This housing links the elbow joint (J3) of a welding robot to its forearm's roll joint (J4) and carries a wire feeder; 300 are needed a year, for spatter and dust at IP54. From the J3 axis, with x to the rear, y along the axis and z up, J3's reducer seats at y = 55 (110 mm pilot, sixteen M5 on 121 mm) and its motor at y = −50 (70 mm pilot, four M5 on 90 mm), while J4 runs along x at z = 210, with a 120 × 16 mm bearing ring from x = −253 under a 140 mm retainer, a reducer seat at −213 (94 mm pilot, twelve M4 on 104 mm), a 90 × 10 mm bearing ending at −100, and a belt motor 137 mm toward −y. The feeder takes four M6 at z = 82, J3 peaks at 612 N m and J4 at 92, and end-stop blocks 91 mm from J3 push with about 25 kN. Two 10 mm cables enter from +y at x = −112, z = 64 and the leads of both motors leave opposite, each through a 30 mm grommet; four wrist leads leave toward +y at x = −125, z = 110 through a 24 mm one. The belt motor hangs on a slotted plate with four M4 (36 mm apart along y, 73 along z), and a cover with five M4 at x = −88 shuts the belt in.

Two crossing axes, a grease room and a cable way in one moving piece call for a casting, and 300 a year is too few for a metal die. It is sand cast in A356, lying on its side round two cores: one for the J4 barrel and cable hollow, one for J3's grease room. Sides have 1.2° draft and milled faces about 3 mm stock.

The front of J4 is one stepped bore, 141, 120, 114 and 94 mm, cut from one end, so bearing and reducer share an axis. The bearing's seat is 15.8 mm deep, so the 16 mm ring stands 0.2 mm proud and the retainer really clamps it.

A pocket 12 mm deep in the rear face seats the belt motor, whose body passes through a window. A cast lug between the two stop blocks takes their push directly. Four arc pockets remove metal round the J3 motor. The barrel also has two tapped lugs on top.

The model, in CadQuery:

```python
"""Elbow housing."""

import math
import cadquery as cq

J4_OFFSET = 210
ARM_LEAN = 56
FORE_DROOP = 25
J3_FOLD = 90 + ARM_LEAN + FORE_DROOP
J3_RANGE = (-60 - J3_FOLD, 0)
DRAFT = math.tan(math.radians(1.2))
STOCK = 3  # on the cast faces that are machined
LEAD_IN = 0.5
TIGHT = 0.02  # comes off the bore that the 90 mm bearing is pressed into
NIP = 0.2  # under the flange of a ring that clamps a bearing, so that it grips the narrowest one too; liquid gasket fills it
PORT = 10  # for grease, M10 x 1
BUFFER_WIDE = 22
BUFFER_HIGH = 30
BUFFER_LENGTH = 45
OVERRUN = 2
PITCH = {3: 0.5, 4: 0.7, 5: 0.8, 6: 1, 8: 1.25, 10: 1.5, 12: 1.75}
CENTRE = [(0, 0)]


class Cycloid:
    """A two-stage cycloidal reducer; lengths count from the seat of its case's flange."""

    def __init__(self, pilot, pilot_length, circle, screws, thread):
        self.pilot = pilot
        self.pilot_length = pilot_length
        self.circle = circle
        self.screws = screws
        self.thread = thread


class Servo:
    """The flange and shaft of a servo motor."""

    def __init__(self, pilot, circle, thread):
        self.pilot = pilot
        self.circle = circle
        self.thread = thread


J3_CYCLOID = Cycloid(110, 22, 121, 16, 5)  # frame size 25
J3_MOTOR = Servo(70, 90, 5)  # 750 W


class Seat:
    """A stepped bore under a face. Steps: (diameter, depth), with FIT added for an H7 seat, which has a lead-in. Depth 0 only faces it."""

    def __init__(self, face, steps, over=7):
        self.face = face
        self.steps = steps
        self.over = over  # how far above the face the cut begins


class Holes:
    """Like holes under a face; sink: (diameter, depth) of a counterbore or spot face."""

    def __init__(self, face, at, d, depth, pitch=0, sink=(), over=0, through=False):
        self.face = face
        self.at = at
        self.d = d
        self.depth = depth
        self.pitch = pitch  # tapped
        self.sink = sink
        self.over = over
        self.through = through


class Flat:
    """A milled face inside an outline of rounds."""

    def __init__(self, face, rounds, over=7):
        self.face = face
        self.rounds = rounds
        self.over = over


FIT = True


def facing(way, x=0, y=0, z=0):
    """A face at x, y, z that looks along way."""
    normal = cq.Vector(*(float(way[0] + "1") * (way[1] == axis) for axis in "XYZ"))
    return cq.Plane(cq.Vector(x, y, z), cq.Vector(0, 1, 0) if way[1] == "X" else cq.Vector(1, 0, 0), normal)


def raised(face, by):
    """A face moved along its normal."""
    return cq.Plane(face.origin + face.zDir * by, face.xDir, face.zDir)


def radial(face, radius, angle):
    """A face that looks away from the axis of another, at this radius and angle."""
    origin = face.toWorldCoords(polar(radius, angle))
    return cq.Plane(origin, face.zDir, origin - face.origin)


def polar(radius, angle, x=0, y=0):
    return x + radius * math.cos(math.radians(angle)), y + radius * math.sin(math.radians(angle))


def ring_of(diameter, count, start=0):
    return [polar(diameter / 2, start + 360 * k / count) for k in range(count)]


def grid(across, high, x=0, y=0):
    return [(x + i * across / 2, y + j * high / 2) for i, j in ((-1, -1), (1, -1), (1, 1), (-1, 1))]


def tapped(face, at, thread, depth, **more):
    return Holes(face, at, thread, depth, PITCH[thread], **more)


def port(face, spot=(16, 0)):
    """The thread of a grease nipple or plug."""
    return Holes(face, CENTRE, PORT, 10, 1, spot, 8 if spot else 0)


def zero_hole(face, d=4, depth=6, through=False):
    """J3 and J4 each have one on either link. At the joint's zero the two 4 mm pins of a gauge enter them."""
    return Holes(face, CENTRE, d, depth, over=1, through=through)


def buffer_seats(centre, radius, floor, stops):
    """The two drafted sides of a stop lug, as planes in the middle of their buffers. Stops: the angles in x and z at which the buffers' faces lie."""
    faces = []
    for angle, side in zip(stops, (-1, 1)):
        out, back = (cq.Vector(x, 0, z) for x, z in (polar(1, angle), polar(1, angle + 90 * side)))
        middle = cq.Vector(centre[0], floor + 0.5 + BUFFER_HIGH / 2, centre[1])
        faces.append(cq.Plane(middle + out * radius + back * BUFFER_LENGTH, out, cq.Vector(0, DRAFT, 0) - back))
    return faces


def stop_lug(faces, reach, *between):
    """From one of these sides to the other, each so far out, by way of the outer corners between them."""
    corner = lambda face, out: (*face.toWorldCoords((out, 0)).toTuple()[::2], 3)
    middle, inner = faces[0].origin.y, -1 - BUFFER_WIDE / 2
    points = [corner(faces[1], inner), corner(faces[1], reach[1]), *between, corner(faces[0], reach[0]), corner(faces[0], inner)]
    return slab(corners(points), middle - BUFFER_HIGH / 2 - 4, middle + BUFFER_HIGH / 2 + 1, edges=(0, 1.5), inset=-DRAFT * middle)


def turned(profile, plane=cq.Plane.XY()):
    """The solid that a closed profile of (radius, height) gives about the plane's normal."""
    section = cq.Plane(plane.origin, plane.xDir, plane.yDir * -1)
    return cq.Workplane(section).polyline(profile).close().revolve(360, (0, 0, 0), (0, 1, 0))


def tangents(rounds):
    """For each round (x, y, radius; negative for a hollow), the directions in which an outline meets and leaves it, anticlockwise."""
    leaves = []
    for (x0, y0, r0), (x1, y1, r1) in zip(rounds, [*rounds[1:], rounds[0]]):
        leaves.append(math.atan2(y1 - y0, x1 - x0) - math.acos((r0 - r1) / math.hypot(x1 - x0, y1 - y0)))
    return [(a, a + math.copysign((b - a) * math.copysign(1, r) % math.tau, r)) for a, b, (_, _, r) in zip([leaves[-1], *leaves], leaves, rounds)]


def outline(rounds, plane, inset=0):
    """Arcs and their tangents, drawn round the rounds like a belt."""
    arcs = [[plane.toWorldCoords((x + (r - inset) * math.cos(t), y + (r - inset) * math.sin(t))) for t in (a, (a + b) / 2, b)] for (x, y, r), (a, b) in zip(rounds, tangents(rounds))]
    return cq.Wire.assembleEdges([edge for arc, after in zip(arcs, [*arcs[1:], arcs[0]]) for edge in (cq.Edge.makeThreePointArc(*arc), cq.Edge.makeLine(arc[2], after[0]))])


def corners(points):
    """The rounds of a polygon whose corners (x, y, radius) are given anticlockwise."""
    rounds = []
    for before, (x, y, r), after in zip([points[-1], *points], points, [*points[1:], points[0]]):
        a, b = (cq.Vector(p[0] - x, p[1] - y, 0).normalized() for p in (before, after))
        centre = cq.Vector(x, y, 0) + (a + b) * (r / a.cross(b).Length)
        rounds.append((centre.x, centre.y, math.copysign(r, b.cross(a).z)))
    return rounds


def block(x0, x1, y0, y1, r):
    return [(x0 + r, y0 + r, r), (x1 - r, y0 + r, r), (x1 - r, y1 - r, r), (x0 + r, y1 - r, r)]


def prism(rounds, plane, low, high):
    return cq.Workplane(obj=cq.Solid.extrudeLinear(outline(rounds, raised(plane, low)), [], plane.zDir * (high - low)))


def slab(rounds, near, far, edges=(0, 0), inset=0):
    """A drafted body between y = near and y = far, its outline in x and z, widest at y = 0, its end edges rounded."""
    levels = [far, *([0] if near < 0 < far else []), near]
    solid = cq.Workplane(obj=cq.Solid.makeLoft([outline(rounds, facing("-Y", y=y), inset + DRAFT * abs(y)) for y in levels], True))
    for end, radius in zip(("<Y", ">Y"), edges):
        if radius:
            solid = solid.faces(end).edges().fillet(radius)
    return solid


def wedged(solid, x0, x1, z0, z1):
    """Its flat faces get their draft along y from this box."""
    return solid.intersect(slab(block(x0, x1, z0, z1, 1), -230, 230))


def narrowed(solid, near, far):
    """Beyond x = -150 its sides at y = near and y = far lean towards each other."""
    for side, y in ((-1, near), (1, far)):
        plane = cq.Plane(cq.Vector(-150, y, 0), cq.Vector(0, 0, 1), cq.Vector(0.3, -side, 0))
        solid = solid.cut(cq.Workplane(plane).rect(1000, 1000).extrude(-200))
    return solid


def arc_slot(plane, radius, start, sweep, width):
    """The outline of a slot along an arc about the plane's origin."""
    r, end = width / 2, start + sweep
    return (
        cq.Workplane(plane)
        .moveTo(*polar(radius + r, start))
        .threePointArc(polar(radius + r, start + sweep / 2), polar(radius + r, end))
        .threePointArc(polar(r, end + 90, *polar(radius, end)), polar(radius - r, end))
        .threePointArc(polar(radius - r, start + sweep / 2), polar(radius - r, start))
        .threePointArc(polar(r, start - 90, *polar(radius, start)), polar(radius + r, start))
        .close()
        .val()
    )


def cutters(*features):
    """What the tools take away for these features."""
    solids = []
    for f in features:
        if isinstance(f, Flat):
            solids.append(prism(f.rounds, f.face, 0, f.over).val())
        elif isinstance(f, Seat):
            profile, top = [(0, f.over)], f.over
            for d, depth, *fit in f.steps:
                profile += [(d / 2 + LEAD_IN, top), (d / 2, top - LEAD_IN)] if fit else [(d / 2, top)]
                profile.append((d / 2, top := -depth))
            solids.append(turned([*profile, (0, top)], f.face).val())
        else:
            mouth = [(f.sink[0] / 2, f.over), (f.sink[0] / 2, -f.sink[1]), (f.d / 2, -f.sink[1])] if f.sink else [(f.d / 2, f.over)]
            core, end = round(f.d - f.pitch, 1) / 2, f.depth + (0 if f.through else 3 * f.pitch)
            foot = [(core, -f.depth), (core, -end)] if end > f.depth else []
            hole = turned([(0, f.over), *mouth, (f.d / 2, -f.depth), *foot, (0, -end)]).val()
            solids += [hole.moved(cq.Location(f.face) * cq.Location(cq.Vector(x, y, 0))) for x, y in f.at]
    return solids


J3_MOTOR_SEAT, J3_REDUCER_SEAT = -50, 55
HUB3_R = 78
J3_STOP_R = 91
J3_LUG = (189, 224)
J4_R, J4_FRONT, J4_SEAT, J4_BACK = 75, -263, -213, -88
J3_HOUSING_R, J3_NEAR, ELBOW_TOP = 90, -55, 82
J4_BELT = (148, 40, 72)  # teeth of the belt, the motor's pulley and the driven one
J4_MOUNT_SEAT = -100
J4_UNIT_OD = 113
J4_UNIT_PILOT = 94
J4_UNIT_CIRCLE = 104
J4_CROSSED, J4_CROSSED_AT, J4_RETAINER_SCREWS = (80, 120, 16), -253, ring_of(129, 12)
LUG_STATIONS = (-210, -138)
GROMMET_AT, LEADS_AT, LEAD_HOLE = (-112, 64), (-125, 110), 24


def shaft_distance(belt):
    """Between the pulleys of a 3 mm belt."""
    length, r1, r2, c = 3 * belt[0], 3 * belt[1] / math.tau, 3 * belt[2] / math.tau, belt[0]
    for _ in range(20):
        a = math.asin((r1 - r2) / c)
        c = (length - r1 * (math.pi + 2 * a) - r2 * (math.pi - 2 * a)) / (2 * math.cos(a))
    return c


J4_MOTOR_Y = -shaft_distance(J4_BELT)
BELT_CASE = [(0, 0, J4_R + 1), (-78, 88, -30), (-161, 27, 28), (-161, -27, 28), (-78, -88, -30)]  # in y and z, about J4
ELBOW_WEB = [(0, 0, J3_HOUSING_R), (64, ELBOW_TOP + 4 - 14, 14), (-56, ELBOW_TOP + 4 + 34, -34), (-102, 180, 12), (-246, 160, 12), (-246, 146, 10), (-400, -262, -385)]
J3_MOTOR_FACE = facing("-Y", y=J3_MOTOR_SEAT)
J3_REDUCER_FACE = facing("+Y", y=J3_REDUCER_SEAT)
J4_UNIT_FACE = facing("-X", J4_SEAT, 0, J4_OFFSET)
J4_BACK_FACE = facing("+X", J4_BACK, 0, J4_OFFSET)
J4_MOUNT_FACE = facing("+X", J4_MOUNT_SEAT, J4_MOTOR_Y, J4_OFFSET)
J3_MOTOR_BORE = Seat(J3_MOTOR_FACE, [(102, 0), (J3_MOTOR.pilot, 4, FIT), (47, 11, FIT), (42, 20)])
J3_REDUCER_BORE = Seat(J3_REDUCER_FACE, [(2 * HUB3_R + 6, 0), (J3_CYCLOID.pilot, J3_CYCLOID.pilot_length + 1, FIT)], 4)
J4_FRONT_BORE = Seat(facing("-X", J4_FRONT, 0, J4_OFFSET), [(160, 0), (141, J4_CROSSED_AT + NIP - J4_FRONT), (J4_CROSSED[1], J4_CROSSED_AT + J4_CROSSED[2] - J4_FRONT, FIT), (J4_UNIT_OD + 1, J4_SEAT - J4_FRONT), (J4_UNIT_PILOT, 72, FIT)])
J4_BACK_FLAT = Flat(J4_BACK_FACE, block(-200, 90, -80, 90, 12), 9)
J4_BELT_POCKET = Flat(raised(J4_BACK_FACE, J4_MOUNT_SEAT - J4_BACK), [(0, 0, 58), (-68, 68, -25), (-158, 25, 18), (-158, -25, 18), (-68, -68, -25)], 12)
J4_WINDOW = Flat(raised(J4_MOUNT_FACE, -22), block(-32, 32, -32, 32, 6), 22)
J4_BEARING_BORE = Seat(J4_BELT_POCKET.face, [(90 - TIGHT, 10, FIT), (85, 24)], 0)
ELBOW_TOP_FLAT = Flat(facing("+Z", z=ELBOW_TOP), block(-48, 100, -140, 140, 12))
ELBOW_LUG_FLAT = Flat(facing("+Z", z=J4_OFFSET + J4_R + 2), block(-245, -105, -60, 60, 12))
J4_COVER_SCREWS = [*ring_of(136, 1, 55), *ring_of(136, 1, -55), *grid(0, 98, -92)[1:3], (-182, 0)]
FEEDER_PAD_SCREWS = grid(44, 52, 14)
ZERO_PLATES = [(-30, 75), (37, 73)]
J4_MOUNT_SCREWS = grid(36, 73)
J3_STOP_FACES = buffer_seats((0, 0), J3_STOP_R, J3_REDUCER_SEAT + STOCK, [180 - J3_FOLD - end + lug + side * OVERRUN for end, lug, side in zip(J3_RANGE[::-1], J3_LUG, (-1, 1))])
J3_STOP_HOLES = [tapped(face, CENTRE, 6, 10) for face in J3_STOP_FACES]
ELBOW_HOLES = {
    "J3 motor": tapped(J3_MOTOR_FACE, ring_of(J3_MOTOR.circle, 4, 45), J3_MOTOR.thread, 13),
    "zero plates": tapped(facing("-Y", y=J3_NEAR + 1), ZERO_PLATES, 3, 6, sink=(22, 0), over=2),
    "J3 reducer": tapped(J3_REDUCER_FACE, ring_of(J3_CYCLOID.circle, J3_CYCLOID.screws, 11.25), J3_CYCLOID.thread, 13),
    "J4 reducer": tapped(J4_UNIT_FACE, ring_of(J4_UNIT_CIRCLE, 12, 15), 4, 12),
    "J4 retainer": tapped(raised(J4_FRONT_BORE.face, -J4_FRONT_BORE.steps[1][1]), J4_RETAINER_SCREWS, 4, 12),
    "J4 cover": tapped(J4_BACK_FACE, J4_COVER_SCREWS, 4, 10),
    "J4 mount": tapped(J4_MOUNT_FACE, J4_MOUNT_SCREWS, 4, 9),
    "feeder": tapped(ELBOW_TOP_FLAT.face, FEEDER_PAD_SCREWS, 6, 14),
    "lugs": tapped(ELBOW_LUG_FLAT.face, [(x, y) for x in LUG_STATIONS for y in (-28, 28)], 6, 9),
}
ELBOW_CABLE_HOLES = [Seat(facing(way, GROMMET_AT[0], y, GROMMET_AT[1]), [(38, 0), (30, 14)], 4) for way, y in (("-Y", J3_NEAR + 1), ("+Y", J3_REDUCER_SEAT + 2))]
ELBOW_LEAD_HOLE = Seat(facing("+Y", LEADS_AT[0], J3_REDUCER_SEAT + 1, LEADS_AT[1]), [(36, 0), (LEAD_HOLE, 14)], 4)
ELBOW_PORTS = [port(facing("+X", J3_HOUSING_R - 1.5, -14)), port(facing("-Y", 0, J3_NEAR, 59), ())]  # grease in, and a vent for the first fill
ELBOW_DUCTS = [Holes(mouth.face, mouth.at, PORT - 1, depth, through=True) for mouth, depth in zip(ELBOW_PORTS, (32, 38))]
J4_ZERO_AT = -60  # round the barrel
ELBOW_ZERO_HOLES = [zero_hole(radial(raised(J3_REDUCER_FACE, -10), J3_HOUSING_R - 1, 90)), zero_hole(radial(facing("+X", J4_FRONT + 5, 0, J4_OFFSET), J4_R, J4_ZERO_AT), 4, 8, True)]


def elbow_body():
    axis = facing("+X", z=J4_OFFSET)
    web = narrowed(slab(ELBOW_WEB, J3_NEAR, J3_REDUCER_SEAT + STOCK, edges=(7, 0)), J3_NEAR, J3_REDUCER_SEAT + STOCK)
    barrel = cq.Workplane(raised(axis, -275)).circle(J4_R).extrude(170)
    body = (
        wedged(barrel, J4_FRONT - 4.5, 0, 100, 320)
        .union(wedged(prism(BELT_CASE, axis, -120, J4_BACK + 8), -116.5, J4_BACK + 6.2, 100, 320))
        .union(web)
        .union(stop_lug(J3_STOP_FACES, (BUFFER_WIDE / 2 + 2,) * 2, (-95, 80, 4), (-86, 49, 21), (-115, 41, 4)))  # hollowed for the harness's grommet
    )
    for x in LUG_STATIONS:
        body = body.union(slab(block(x - 13, x + 13, J4_OFFSET + 40, J4_OFFSET + J4_R + 5, 4), -39, 39, edges=(3, 3)))
    floor = facing("-Y", y=J3_NEAR + 22)
    for start, sweep in ((110, 48), (188, 70), (286, 64), (20, 50)):  # four arc pockets round the J3 motor
        ends = [arc_slot(raised(floor, h), 65, start, sweep, 19 + 2 * h * math.tan(math.radians(3))) for h in (0, 24)]
        body = body.cut(cq.Workplane(obj=cq.Solid.makeLoft(ends, True)))
    return body


def elbow_rooms():
    """The barrel with the hollow of the web, and the J3 grease room."""
    hollow = slab([(-106, 46, 20), (-100, 74, 14), (-130, 165, 12), (-178, 165, 12), (-178, 104, 12)], -44, 46, edges=(6, 6))
    barrel = turned([(0, J4_FRONT - 46), (65, J4_FRONT - 44), (65, J4_CROSSED_AT - STOCK), (54, J4_CROSSED_AT - STOCK), (54, J4_SEAT - STOCK), (44, J4_SEAT - STOCK), (44, -194), (60, -194), (66, -188), (66, -128), (60, -122), (39.5, -122), (39.5, -46), (0, -45)], facing("+X", z=J4_OFFSET))
    grease = turned([(0, 42), (17, 42), (18, 0), (18, -18), (38, -18), (46, -26), (60, -26), (65, -31), (65, -68), (52, -81), (52, -108), (51, -145), (0, -145)], J3_MOTOR_FACE)
    return narrowed(hollow, -46, 46).union(barrel), grease


elbow = elbow_body()
for room in elbow_rooms():
    elbow = elbow.cut(room)
for features in (
    [J4_BACK_FLAT, ELBOW_TOP_FLAT, ELBOW_LUG_FLAT],
    [J3_MOTOR_BORE, J3_REDUCER_BORE, J4_FRONT_BORE, J4_BELT_POCKET, *ELBOW_CABLE_HOLES, ELBOW_LEAD_HOLE],
    [J4_WINDOW, J4_BEARING_BORE],
    [*ELBOW_HOLES.values(), *J3_STOP_HOLES, *ELBOW_ZERO_HOLES, *ELBOW_PORTS],
    ELBOW_DUCTS,
):
    elbow = elbow.newObject([elbow.val().cut(*cutters(*features)).clean()])

result = elbow
```
